Stations are measured outward from the robot's middle plane.

- Purpose: the fixed housing in which a tracked robot's hollow drive hub turns.
- Side plate: from 112 to 124 mm, with an 80 mm bore and six M5 threads on a 92 mm circle.
- Bearings: two of 45 × 68 × 12 mm, at 112 to 124 and 152 to 164. Their inner rings are clamped on the hub, with a spacer of 50 mm outside diameter between them that is faced to the length of the sleeve's land.
- Lip seal: 52 × 68 × 8 mm, at 166 to 174.
- Room: a running chain reaches out to 107, and the hub's rotating flange begins at 176. The surrounding wheel is hollow to 178 mm in diameter.
- Load: up to 590 N at station 239, plus 730 N of chain pull at station 100.
- Mud and water outside, dry hull inside.
- 40 a year.

The load hangs far outboard: 590 N at station 239 puts 590 × 121 / 40 = 1.8 kN on the outer bearing. One rigid piece therefore holds both bearings, rather than the plate holding one and a separate housing the other.

It is turned from 6061 tube. An 80 mm spigot fills the plate's bore for its full 12 mm and centres the sleeve. A 104 mm flange, 6 mm thick, lies on the plate's outer face and takes the six M5 screws. Fitted dry, this joint would let water creep in under the flange and along the six threads, which go right through the plate. The flange is therefore bedded in non-setting sealant, all round and about each hole, and the screws are set in medium-strength thread locker, which fills their threads. Both are renewed whenever the sleeve has been off.

Outboard, the sleeve stays 80 mm in diameter, which leaves 6 mm of wall around the bearings. It ends at 174, 2 mm short of the rotating flange. Bearing and seal share the 68 mm size, so one bore serves both at the outer end.

Between the seats a 63 mm land, 28 mm long, gives each outer ring its stop. It also means that the seats are bored from opposite ends, so the second chucking must run true to the first.

CAD program (CadQuery, mm):

```python
"""Axle sleeve. z runs outward from its inner end, which lies at station 112."""

import cadquery as cq

EDGE = 0.5  # lead-in chamfer of turned pieces
SLIP = 0.04  # taken off a spigot or shaft that slides into its bore
CLEAR = {3: 3.4, 4: 4.5, 5: 5.5, 6: 6.6, 8: 9}

HUB_BEARING = (45, 68, 12)  # 6909
HUB_SEAT = HUB_BEARING[1] - 0.02  # outer rings are pressed into N7 seats
HULL_OUT = 124
SIDE_T = 12
HULL_IN = HULL_OUT - SIDE_T
SLEEVE_D, SLEEVE_CIRCLE, SLEEVE_FLANGE, HUB_SHOULDER, SLEEVE_END = 80, 92, 6, 164, 174

length = SLEEVE_END - HULL_IN
flange_top = SIDE_T + SLEEVE_FLANGE
spigot_r, flange_r, sleeve_r = (SLEEVE_D - SLIP) / 2, 104 / 2, SLEEVE_D / 2
seat_r, bore_r = HUB_SEAT / 2, 63 / 2
inner_seat = HUB_BEARING[2]
outer_seat = HUB_SHOULDER - HUB_BEARING[2] - HULL_IN

# (radius, z) along the outside, with the outer corners chamfered
outside = [
    (spigot_r - EDGE, 0), (spigot_r, EDGE), (spigot_r, SIDE_T),
    (flange_r - EDGE, SIDE_T), (flange_r, SIDE_T + EDGE),
    (flange_r, flange_top - EDGE), (flange_r - EDGE, flange_top),
    (sleeve_r, flange_top), (sleeve_r, length - EDGE), (sleeve_r - EDGE, length),
]
# and back along the bore
bore = [
    (seat_r + EDGE, length), (seat_r, length - EDGE), (seat_r, outer_seat),
    (bore_r + EDGE, outer_seat), (bore_r, outer_seat - EDGE),
    (bore_r, inner_seat + EDGE), (bore_r + EDGE, inner_seat),
    (seat_r, inner_seat), (seat_r, EDGE), (seat_r + EDGE, 0),
]

sleeve = cq.Workplane("XZ").polyline(outside + bore).close().revolve(360, (0, 0, 0), (0, 1, 0))

# sealant under the flange and thread locker on the screws keep water out
result = (
    sleeve.copyWorkplane(cq.Workplane("XY", origin=(0, 0, flange_top)))
    .polarArray(SLEEVE_CIRCLE / 2, 0, 360, 6)
    .circle(CLEAR[5] / 2)
    .cutBlind(-SLEEVE_FLANGE)
)
```
